Four identical brackets go on each pump, 12,000 a year. Two hold the front rubber feet and two, turned over, hold the carrying handle. All sit on the sides of the aluminium housing covers.

Datum: the face on which foot or handle rests, and the cover's side. The cover's side is flat from 8.5 to 29 mm behind that face, apart from two shallow grooves. A T-slot for M5 square nuts runs along it, centred at 14.5 mm, with a mouth 5.6 mm wide and 2.5 mm deep. Foot and handle share one axis, 15.5 mm out from the cover. The foot has a 6.6 mm barbed stem with a 4.5 mm neck. The handle's post covers 16 × 23 mm and takes an M6 screw; its nut, 10 mm across flats, must not turn.

The handle bears 200 N and pulls each bracket with half of it, 100 N, away from the pump. Its grip stands about 20 mm to one side along the slot, which adds 2 Nm. A foot may take the whole 6.5 kg pump, 64 N. The shelf leaves 38 mm outward.

At 12,000 a year a mould pays, and PA6-GF30 gives the stiffness. One shape serves both jobs: the 6.6 mm hole takes the foot's stem or the handle's M6 screw, and the 4.5 mm base suits the foot's neck. Two cheeks, 10.2 mm apart, keep the handle's nut from turning.

The bracket is an angle with a 4.5 mm base and back, joined by 2.5 mm side gussets that slope from 23 mm high at the cover to a 7.5 mm toe. Under the handle's pull it pivots on the cover's edge, 6 mm from the M5 screw, which therefore sees 100 × 15.5 / 6 = 258 N, little for that size.

The 2 Nm would twist the bracket about that single screw. Two keys, 16 mm apart, stand 2 mm into the slot's mouth and stop it. The worse one takes 2,000 / 16 + 50 = 175 N on 4 × 2 mm, or 22 MPa; that is to be tested. One slide in the mould forms the back face, the keys and the screw hole.

The model, in FreeCAD:

```python
"""Bracket."""

from math import cos, radians, sin, tan
import FreeCAD as App
import Part
from FreeCAD import Vector

DRAFT = 1
CLEAR = {4: 4.5, 5: 5.5, 6: 6.6}
AXIS_Z = 85
CASE_Z = 53
COVER_X = 42
SLOT_Z = 8.5
SLOT_MOUTH = 5.6
BRACKET_L, BRACKET_W, BRACKET_H, BRACKET_T, TOE_H, HEEL_R, GUSSET = 24.5, 23, 23, 4.5, 7.5, 5, 2.5
FOOT_X = 57.5
FOOT_H = 9
BRACKET_Z = AXIS_Z - FOOT_H
BRACKET_SCREW = BRACKET_Z - CASE_Z - SLOT_Z


def polar(r, angle):
    return r * cos(radians(angle)), r * sin(radians(angle))


def rectangle(length, width, r, z):
    """A centred rectangular wire at height z, with corners of radius r."""
    x, y = length / 2 - r, width / 2 - r
    centres = [Vector(x, y, z), Vector(-x, y, z), Vector(-x, -y, z), Vector(x, -y, z)]
    if not r:
        return Part.makePolygon(centres + centres[:1])
    arcs = [[c + Vector(*polar(r, 90 * i + a), 0) for a in (0, 45, 90)] for i, c in enumerate(centres)]
    edges = []
    for i, arc in enumerate(arcs):
        edges.append(Part.Arc(*arc).toShape())
        edges.append(Part.LineSegment(arc[2], arcs[(i + 1) % 4][0]).toShape())
    return Part.Wire(edges)


def tapered(length, width, r, height, taper):
    """A centred block that narrows from z = 0 to its height, which may be negative."""
    inset = abs(height) * tan(radians(taper))
    end = rectangle(length - 2 * inset, width - 2 * inset, max(r - inset, 0), height)
    return Part.makeLoft([rectangle(length, width, r, 0), end], True, True)


def side_profile():
    """The bracket's side view, extruded past both sides."""
    points = [(0, 0, HEEL_R), (BRACKET_L + 1, 0, 0), (BRACKET_L + 1, TOE_H, 0), (20, TOE_H, 1.5), (5, BRACKET_H, 1.5), (0, BRACKET_H, 0)]
    corners = [Vector(x, -BRACKET_W, z) for x, z, r in points]
    s = Part.Face(Part.makePolygon(corners + corners[:1])).extrude(Vector(0, 2 * BRACKET_W, 0))
    for x, z, r in points:
        if r:
            s = s.makeFillet(r, [e for e in s.Edges if e.CenterOfMass.distanceToPoint(Vector(x, 0, z)) < 0.01])
    return s


def bracket_pocket():
    length = BRACKET_L - BRACKET_T - GUSSET
    p = tapered(length, BRACKET_W - 2 * GUSSET, 1, BRACKET_T - BRACKET_H, 0.55)
    return p.translated(Vector(BRACKET_T - 0.1 + length / 2, 0, BRACKET_H))


hole = FOOT_X - COVER_X
p = tapered(2 * BRACKET_L, BRACKET_W, 3.5, BRACKET_H, 0.6)
p = p.common(side_profile())
p = p.cut(bracket_pocket())

# cheeks that keep an M6 nut from turning
cheek = tapered(11, 2.3, 0, 2.8, DRAFT)
cheeks = [cheek.translated(Vector(hole + 1.5, y, BRACKET_T)) for y in (-6.25, 6.25)]

# keys in the T-slot's mouth
key_h = SLOT_MOUTH - 0.3
keys = [Part.makeBox(2, 4, key_h, Vector(-2, y - 2, BRACKET_SCREW - key_h / 2)) for y in (-8, 8)]
p = p.multiFuse(cheeks + keys).removeSplitter()

p = p.cut(Part.makeCylinder(CLEAR[6] / 2, BRACKET_T + 2, Vector(hole, 0, -1)))
p = p.cut(Part.makeCylinder(CLEAR[5] / 2, BRACKET_T + 2, Vector(-1, 0, BRACKET_SCREW), Vector(1, 0, 0)))

result = p.removeSplitter()
Part.show(result)
```
